On a syringe pump a bracket hooks over the plunger heads so that they can be pulled back. Your part is what the user turns to draw this bracket tight. An M4 stud from the bracket comes through a 5 mm hole in the pusher and stands 7.5 to 14 mm proud of its flat rear face, depending on the heads' thickness. Taking the stud's axis as datum, a fixed block passes 15 mm below it at the end of travel. In withdrawal the stud pulls with up to 178 N. Fingers, often gloved, give about 0.15 N m. It gets wiped with 70% ethanol. Make it for 600 pumps a year, one on each.

A finger torque of 0.15 N m has to overcome the M4 thread and the friction of the knob's wide face, which bears from 5 to 14.5 mm across, at a mean radius of 4.9 mm. With a friction of 0.15 it gives about 150 / (0.11 + 0.31 + 0.73) = 130 N, the terms in mm being for the thread's pitch, its friction and the face. That is below the 178 N pull, so near full pull the heads part from the pusher by the little that the bracket and stud spring. The pull itself then keeps the knob pressed on the pusher, and the thread carries it however tight the knob was turned, so a plain round knob is enough and no tool is needed.

I turn it from 6061-T6 bar and anodise it. With only 7.5 mm of stud engaged, and half the thread's cylinder counted, the shear stress is 178 / (0.5 × π × 4 × 7.5) = 3.8 MPa, so aluminium needs no insert.

The knob is 15 mm long, so the stud never sticks out of it, even at 14 mm. The M4 thread runs right through, which is simple to tap and can be rinsed. The diameter is 15.5 mm at the pusher, tapering to 13.5 at the tip; the fixed block passes more than 7 mm below. Both ends are chamfered, and the flat inner face bears on the pusher around the 5 mm hole.

The model, in FreeCAD:

```python
"""Draw knob."""

import FreeCAD as App
import Part
from FreeCAD import Vector

KNOB_D, DRAW_KNOB_L, DRAW_KNOB_TIP = 15.5, 15, 13.5


def turned(*profile):
    """The solid of a closed (radius, z) profile."""
    points = [Vector(r, 0, z) for r, z in profile]
    face = Part.Face(Part.makePolygon(points + points[:1]))
    return face.revolve(Vector(0, 0, 0), Vector(0, 0, 1), 360)


DRAW_KNOB = [(KNOB_D / 2 - 0.5, 0), (KNOB_D / 2, 0.5), (KNOB_D / 2, 3), (DRAW_KNOB_TIP / 2, DRAW_KNOB_L - 1), (DRAW_KNOB_TIP / 2 - 1, DRAW_KNOB_L)]

result = turned(*DRAW_KNOB, (2, DRAW_KNOB_L), (2, 0))
Part.show(result)
```
